Hand base of a finger exoskeleton, strapped to the back of a right hand; 20 a year. Datum: index seat; x to the thumb, y to the wrist, z up, mm.

The padded hand, 87 wide, is a cylinder of 92 radius along y, crown at x −34.5, z −1. Drive cradles sit at (0,0,0), (−23,−4,5), (−46,2,2) and (−69,7,1). Each has M2 threads 6.5 outboard, 19 and 45 behind its seat point (middle two: 19 and 73), and a 2.9 locating hole midway. With a finger raised, its 12 wide rail ends 13.9 in front of the seat point, from 1.3 below the seat to 1.2 above.

Thumb plate screws, M2: (19.5,56,0), (30,62,0), (22,84,0); keep x 37–53, y 33–111 clear below. Hub board: (−43,94,5.5), (−12,87.3,5.5). Cover: (−56.5,103.7,2), (−12.5,103.7,2), (−34.5,42.5,5).

Palm-strap plates, 14.5 x 2.28, hang at x 18 and −87, y −4.5, from z −2, with M2 threads at y −7 and −2, z −6. The 20 wide wrist strap turns at x 12 and −81, y 68, z −18. Cable sleeves, 8 thick and along x, are tied down at (5,94.7,12), (10,94.7,12) and (−80,91,9.75). Loads: 0.3 N m per finger, thumb 0.43; palm strap 15 N with four fingers resisting.

The brief combines a curved hand, four seats at different heights and many screw points. At 20 a year that suits one sintered PA12 piece, and another hand needs only a new file.

A flat deck carries the drives over a shell 1.2 mm thick that follows the 92 mm arch. The deck is 4 mm deep at its 2.5 mm rim but has only a 1.8 mm skin inside it, and windows take out more weight. Thin skin bends easily, so the load paths get ribs: a 7 mm beam along the front edge for the palm strap's pull, four 3 mm ribs across the crown, and two 4 mm ribs from under the thumb plate to the crown.

Cradle screws go up through 4.4 mm wells, with 2.2 mm of nylon under each seat to clamp. A 2.5 mm peg locates each cradle. Thumb plate, board and cover screw into brass inserts. The palm plates hang in pockets at the front, and the wrist strap runs round 4.5 mm bars between posts.

The part in CadQuery (millimetres):

```python
"""Base. A flat deck for the drives over a shell that is arched to the back of the hand."""

import cadquery as cq

plate_t = 2.28
bar_t = 4.76  # thickness of the drives' acetal bars, 3/16 inch
m2_clear = 2.2
m2_well = 4.4
insert_d = 3
insert_l = 4
wall = 2
play = 0.2
servo_w = 19.6
servo_nose = servo_w / 2
servo_face = 10.6
front_row, rear_row = 38, 66  # servo's axis behind the seat point
post_front = 4.6
post_rear = 26
foot_x = 6.5
foot_front = 19
foot_grip = 2.2
foot_toe = 3
peg_d, peg_h = 2.5, 1.5
pitch = 23
fingers = {
    "index": (0, 0, 0, front_row, 1, 49),
    "middle": (-pitch, -4, 5, rear_row, 1, 10),
    "ring": (-2 * pitch, 2, 2, rear_row, -1, 47),
    "little": (-3 * pitch, 7, 1, front_row, -1, 13),
}
hand_x = -1.5 * pitch
deck_t = 4
deck_skin = 1.8
deck_rim = 2.5
arch_r, arch_t, arch_crown, arch_half = 92, 1.2, -1, 43.5
arch_z = arch_crown - arch_r
base_rear = 107
deck_outline = [
    (12, -12.5), (-7, -12.5), (-18, -15), (-30, -15), (-39, -9), (-53, -9), (-62, -4), (-83, -4), (-91, 31), (-91, 60),
    (-85, 94), (-70, base_rear), (8, base_rear), (34.5, 96), (34.5, 49), (42, 40), (42, 29), (27, 15), (23, 4),
]
deck_windows = [
    (-1.5, 68, 15, 16), (-67.5, 69, 15, 18), (22, 38, 16, 15), (-84.5, 44, 7, 18), (-4.5, 38, 10, 18), (-64.5, 45, 10, 20),
    (24, 73, 14, 11), (-5, 6, 8, 14), (-64, 13, 8, 13),
]
beam_w, beam_top, beam_flat, beam_half = 7, 5, 19, 30  # a beam along the front edge carries the palm strap's pull across the crown
crown_ribs, crown_rib_w = (29, 42.5, 56, 69), 3  # between the middle and ring seats
deck_rib, deck_rib_w = [(-pitch, -1), (25, -1), (25, -deck_t), (14, -12), (-pitch, -12)], 4  # two, from under the thumb plate to the crown
clasp_w, clasp_l, clasp_h, clasp_y, clasp_out = 14.5, 17.5, 11, -4.5, 50.5
clasps = {side: (hand_x + side * clasp_out, 0) for side in (1, -1)}
clasp_slit = (-7, -5.5, 1.2, 6)
eye_l = 14.5
eye_top = -2
eye_out = 2
eye_screws = [(-2.5, -6), (2.5, -6)]
wrist_w = 20
wrist_y, wrist_bar, wrist_bar_d = 68, (46.5, -18), 4.5
wrist_post = wrist_w / 2 + play + 1.5
cover_x = hand_x
cover_y = base_rear - 16
cover_z = 2
cover_l = 53
cover_w = 21
tongue_l = 45.5
cover_screws = [(-22, 12.7, cover_z), (22, 12.7, cover_z), (0, -tongue_l - 3, cover_z + 3)]
board_t = 1.6
board_z = 5.5
board_holes = [(-8.5, 3), (22.5, -3.7)]
power_t = 5.3
braid_d = 8
tie_w = 2.5
thumb_ties, tether_tie = [(x, cover_y + 3.7, 12) for x in (5, 10)], (-80, cover_y, board_z + board_t + power_t / 2)
slot_x = 45
slot_ends = (46, 98)
plate_screws = [(19.5, 56), (30, 62), (22, 84)]
slider_w = 12


def rounded(corners, radius):
    """A polygon with all its corners rounded."""
    outline = cq.Wire.makePolygon([cq.Vector(x, y, 0) for x, y in corners], close=True)
    return outline.fillet2D(radius, outline.Vertices())


def slab(xs, ys, zs):
    """A block between two values on each axis."""
    return cq.Workplane("XY", origin=(xs[0], ys[0], zs[0])).box(
        xs[1] - xs[0], ys[1] - ys[0], zs[1] - zs[0], centered=False
    )


def post(radius, height):
    """A cylinder that goes down from the origin."""
    return cq.Solid.makeCylinder(radius, height, cq.Vector(0, 0, 0), cq.Vector(0, 0, -1))


def copies(shape, points):
    """The shape at each of the points."""
    return cq.Workplane("XY").pushPoints(points).eachpoint(lambda loc: shape.moved(loc))


def insert_seat(room=0.8):
    """The hole for an M2 insert, which goes down from the origin, with room under it."""
    return post(insert_d / 2, insert_l + room)


def foot_holes(row):
    """Two screws, and between them the peg that locates a cradle."""
    rear = row + 7
    return [(foot_x, foot_front), (foot_x, rear)], (foot_x, (foot_front + rear) / 2)


cradle_screws = [(x + side * sx, y + sy, z) for x, y, z, row, side, _ in fingers.values() for sx, sy in foot_holes(row)[0]]
cradle_pegs = [(x + side * foot_holes(row)[1][0], y + foot_holes(row)[1][1], z) for x, y, z, row, side, _ in fingers.values()]
hub_bosses = [(cover_x + x, cover_y + y, z) for x, y, z in (*cover_screws, *((*spot, board_z) for spot in board_holes))]


def arch(radius):
    return cq.Solid.makeCylinder(radius, 160, cq.Vector(hand_x, -30, arch_z), cq.Vector(0, 1, 0))


def tie_bridge(height):
    """A bridge for a cable tie, under a sleeve that runs along X through the origin."""
    seat = -braid_d / 2 - 0.05
    bridge = slab((-3.2, 3.2), (-1.5, 1.5), (-height, seat))
    return bridge.cut(slab((-tie_w / 2 - play, tie_w / 2 + play), (-2, 2), (seat - 2.8, seat - 1.2)))


plan = rounded(deck_outline, 4)
depth = 20
block = cq.Workplane(obj=plan).toPending().extrude(depth, both=True)

room = (
    block.translate((0, wall, 0))
    .union(slab((-100, 100), (0, 8), (-depth, 0)))
    .union(slab((-100, 100), (-30, 130), (0, depth)))
    .cut(arch(arch_r + arch_t))
)
shell = block.intersect(slab((hand_x - arch_half, hand_x + arch_half), (-30, 130), (-depth, depth))).cut(room)

beam = (
    cq.Workplane("XZ", origin=(hand_x, -20, 0))
    .polyline([
        (-beam_half, -depth), (beam_half, -depth), (beam_half, 0),
        (beam_flat, beam_top), (-beam_flat, beam_top), (-beam_half, 0),
    ])
    .close()
    .extrude(-30)
    .intersect(block.cut(block.translate((0, beam_w, 0))))
)

base = cq.Workplane(obj=plan).toPending().extrude(-deck_t)
recess = cq.Workplane(obj=plan).toPending().offset2D(-deck_rim).extrude(deck_t - deck_skin)
base = base.cut(recess.translate((0, 0, -deck_t))).union(shell).union(beam)
base = base.union(copies(post(m2_well / 2 + 1.2, depth), [(x, y, 0) for x, y, _ in cradle_screws]))
base = base.union(copies(post(insert_d, deck_t), plate_screws))

for x, y, z, row, side, _ in fingers.values():
    if z:
        base = base.union(
            slab(sorted((x + side * bar_t / 2, x + side * servo_face)), (y + post_front, y + row + servo_nose + 1), (-1, z))
        )
        base = base.union(
            slab(sorted((x - side * foot_toe, x + side * bar_t)), (y + foot_front - 3.5, y + foot_front + 3.5), (-1, z))
        )
    if z > cover_z:  # the high seat stands on three blocks
        (_, front), (_, rear) = foot_holes(row)[0]
        for start in (post_rear + 1, (front + rear) / 2 + 4):
            base = base.cut(
                slab(sorted((x, x + side * (servo_face + 1))), (y + start, y + start + 16.5), (arch_t, z))
            )

for y in crown_ribs:
    ys = (y - crown_rib_w / 2, y + crown_rib_w / 2)
    base = base.union(slab((-2 * pitch - bar_t / 2 + 2 * play, -pitch + servo_face), ys, (-1, beam_top)))
    base = base.union(slab((-2 * pitch - servo_face, -pitch + servo_face), ys, (-depth, -1)))

for end in (-1, 1):
    base = base.union(
        cq.Workplane("XZ", origin=(0, wrist_y + end * wrist_post, 0))
        .polyline(deck_rib)
        .close()
        .extrude(deck_rib_w / 2, both=True)
    )

base = base.union(slab((cover_x - cover_l / 2, cover_x + cover_l / 2), (cover_y - cover_w / 2, base_rear), (-1, cover_z)))
base = base.union(copies(post(insert_d, 7), hub_bosses))
base = base.cut(arch(arch_r))

for x, y, w, l in deck_windows:
    base = base.cut(
        cq.Workplane("XY", origin=(x, y, cover_z)).rect(w, l).extrude(-depth).edges("|Z").fillet(2.5)
    )

# the space to be kept clear below the thumb plate
base = base.cut(
    cq.Workplane("XY", origin=(slot_x, sum(slot_ends) / 2, 0))
    .slot2D(slot_ends[1] - slot_ends[0] + 26, slider_w + 4, 90)
    .extrude(-depth)
)

for side, (x, z) in clasps.items():
    clasp = slab((x - clasp_w / 2, x + clasp_w / 2), (clasp_y - clasp_l / 2, clasp_y + clasp_l / 2), (z - clasp_h, z))
    base = base.union(clasp.faces(">X" if side > 0 else "<X").edges().fillet(0.8))

for side in (1, -1):
    x, z = hand_x + side * wrist_bar[0], wrist_bar[1]
    for end in (-1, 1):
        base = base.union(
            cq.Workplane("XY", origin=(x, wrist_y + end * wrist_post, -1)).rect(wrist_bar_d + 1, 3).extrude(z - 1)
        )
    base = base.union(
        cq.Solid.makeCylinder(
            wrist_bar_d / 2, wrist_w + 4, cq.Vector(x, wrist_y - wrist_w / 2 - 2, z), cq.Vector(0, 1, 0)
        )
    )

for x, y, z in (*thumb_ties, tether_tie):
    base = base.union(tie_bridge(z + 1).translate((x, y, z)))

base = base.cut(copies(post(m2_clear / 2, foot_grip + 1), cradle_screws))
base = base.cut(copies(post(m2_well / 2, depth), [(x, y, z - foot_grip) for x, y, z in cradle_screws]))
base = base.union(copies(cq.Solid.makeCone(peg_d / 2, peg_d / 2 - 0.15, peg_h), cradle_pegs))
base = base.cut(copies(insert_seat(), [*plate_screws, *hub_bosses]))

for side, (x, z) in clasps.items():
    base = base.cut(
        cq.Workplane("XY", origin=(x + side * (eye_out - play), clasp_y, z + eye_top + 2 * play))
        .rect(plate_t + 2 * play, eye_l + 3 * play)
        .extrude(-clasp_h)
    )
    screws = cq.Workplane("YZ", origin=(x + side * clasp_w / 2, clasp_y, z)).pushPoints(eye_screws)
    base = base.cut(screws.circle(m2_clear / 2).extrude(-side * 9))
    base = base.cut(screws.circle(m2_well / 2).extrude(-side * 2))
    # hollow from below
    base = base.cut(
        cq.Workplane("XY", origin=(x - side * 3.6, clasp_y + 1.8, z - wall)).rect(4.2, 10.5).extrude(wall - clasp_h)
    )
    base = base.cut(
        cq.Solid.makeCylinder(1, 3, cq.Vector(x - side * 4, clasp_y - clasp_l / 2, z - 8), cq.Vector(0, 1, 0))
    )
    base = base.cut(
        cq.Workplane("YZ", origin=(x + side * clasp_w / 2, clasp_y + clasp_slit[0], z + clasp_slit[1]))
        .slot2D(clasp_slit[3], clasp_slit[2], 90)
        .extrude(-side * wall)
    )

result = base
```
